- Needed: the seat for a robot's rear left caster, 500 a year.
- Datum: x forward from the drive axle, y left of the centreline, z up from the floor.
- The caster's top plate, 77 x 67, meets the seat at z = 115, centred on (-292, 166.5). It takes four M8 bolts at 61.5 x 51.5, which can be reached only from below.
- The wheel swivels freely and sweeps a 70 mm radius.
- Steel to join: a chassis rib with its outer face at y = 91, running back to x = -339; a floor plate with its top at z = 40, ending at x = -210; an upright end plate in x = -339 to -335.
- Worst load: 870 N upward at the wheel, which may stand 25 mm to any side of the swivel.

A shelf and one leg, folded from a single 4 mm S235 blank, reach all three neighbours and weld to them.

The shelf lies at z = 115 to 119 and runs from the rib out to y = 206, 6 mm past the caster's plate. With the wheel swung outward the lever to the rib is 75.5 + 25 = 100.5 mm, so 870 N gives 87 N m. The 132 mm long shelf alone would see 87 / 0.352 cm³ = 247 MPa, above its yield. The leg, 75 mm high and standing on edge, has 3.75 cm³; with the end plate it takes most of the moment.

The leg comes down at x = -207 to -203. That is 15 mm clear of the sweeping wheel and leaves a 3 mm ledge on the floor plate for the weld.

Nobody can hold a nut above the shelf, so four 10.5 mm holes locate M8 weld nuts, and the caster is changed from below.

The part in build123d (millimetres):

```python
"""Left caster bracket."""

from build123d import *

FLOOR_Z = 36
FLOOR_T = 4
FLOOR_TOP = FLOOR_Z + FLOOR_T
RIB_Y = 88
RIB_T = 3
RIB_END = 339
CASTER_X = 292
CASTER_Y = 166.5
CASTER_H = 115
CASTER_PITCH = (61.5, 51.5)
BRACKET_T = 4
BRACKET_WEB = 203
BRACKET_OUT = 206
WELD_NUT_HOLE = 10.5
SIDES = (1, -1)  # left, right


def folded(points, thickness):
    """The section of a sheet bent at a radius of one thickness: the points lie on one face, the metal to their left."""
    spots = [Vector(*p) for p in points]
    ways = [(b - a).normalized() for a, b in zip(spots, spots[1:])]
    lefts = [Vector(-w.Y, w.X) for w in ways]
    others = [p + (a + b) * (thickness / (1 + a.dot(b))) for p, a, b in zip(spots, [lefts[0], *lefts], [*lefts, lefts[-1]])]
    with BuildSketch(mode=Mode.PRIVATE) as section:
        Polygon(*spots, *others[::-1], align=None)
        for near, far, a, b in zip(spots[1:], others[1:], ways, ways[1:]):
            outer, inner = (near, far) if a.cross(b).Z > 0 else (far, near)
            fillet(section.vertices().sort_by_distance(inner)[0], thickness)
            fillet(section.vertices().sort_by_distance(outer)[0], 2 * thickness)
    return section.sketch


def corners(x, y):
    return [(sx * x, sy * y) for sx in SIDES for sy in SIDES]


def pattern(centre, pitch):
    """Four holes about a centre, or two if one pitch is 0."""
    return sorted({(centre[0] + x, centre[1] + y) for x, y in corners(pitch[0] / 2, pitch[1] / 2)})


inner, web, shelf = RIB_Y + RIB_T, BRACKET_WEB + BRACKET_T, CASTER_H + BRACKET_T
with BuildPart() as bracket:
    with BuildSketch(Plane.XZ.offset(-inner)):
        add(folded([(BRACKET_T - RIB_END, CASTER_H), (-web, CASTER_H), (-web, FLOOR_TOP)], BRACKET_T))
    extrude(amount=inner - BRACKET_OUT)
    with Locations(*[(x, y, shelf) for x, y in pattern((-CASTER_X, CASTER_Y), CASTER_PITCH)]):
        Hole(WELD_NUT_HOLE / 2, BRACKET_T)

result = bracket.part
```
